- Purpose: carries two batteries in the middle of a field rover and keeps them from sliding sideways.
- Datum: middle of the bay, at the frame's underside.
- Bay: mild steel tubes stand all round, from height 0 to 25 mm. Their inner faces are at x = ±175 mm and y = ±170 mm.
- Below: a thin floor sheet touches height 0.
- Batteries: 30 kg each, centred at x = ±86.5 mm. Their stiff bases are 169 mm wide and 328 mm long, and rest on a 3 mm rubber pad.
- Load: 1,770 N down in total on a 3 g bump.
- Environment: damp, vibration, possible traces of acid.
- Mass counts, as the rover is near its weight limit.
- One a year.

A shallow U fits this bay: a flat web under the batteries and two upright flanges beside them. It is laser cut from 2 mm S235, folded, welded to the surrounding tubes and painted with them.

The U is 350 mm wide, 340 mm long and 25 mm deep, so every border meets a tube. Between the flanges there are 346 mm for two bases that end 171 mm from the middle, which leaves 2 mm a side. The 3 mm pad lifts the bases clear of the 2 mm inside bends.

The battery bases reach within 6 mm of the end tubes. Being stiff, they hand most of their load to the welded end strips, and the middle of the web does little. Four 120 mm holes there save 0.7 kg and leave strips at least 25 mm wide along the borders.

The part in CadQuery (millimetres):

```python
"""Battery tray, drawn upside down: the web's outer face lies on z = 0, the frame's underside, and in the rover the flanges stand up from it."""

import cadquery as cq

TUBE = 25
BAY_L = 340  # battery bay, between the inner cross members
SKIN, BEND_R = 2, 2
BATTERY_X = 86.5
TRAY_W = 350


def channel(width, depth, t, r, length):
    """A folded U along y: its web's outer face lies on z = 0, its flanges hang down."""
    base = cq.Workplane("XY", origin=(0, 0, -depth))
    outer = base.box(width, length, depth, centered=(True, True, False)).edges("|Y and >Z").fillet(r + t)
    inner = base.box(width - 2 * t, length, depth - t, centered=(True, True, False)).edges("|Y and >Z").fillet(r)
    return outer.cut(inner)


tray = (
    channel(TRAY_W, TUBE, SKIN, BEND_R, BAY_L)
    .faces(">Z")
    .workplane(origin=(0, 0, 0))
    .rarray(2 * BATTERY_X, BAY_L / 2, 2, 2)
    .hole(120)  # lightening
)

result = tray
```
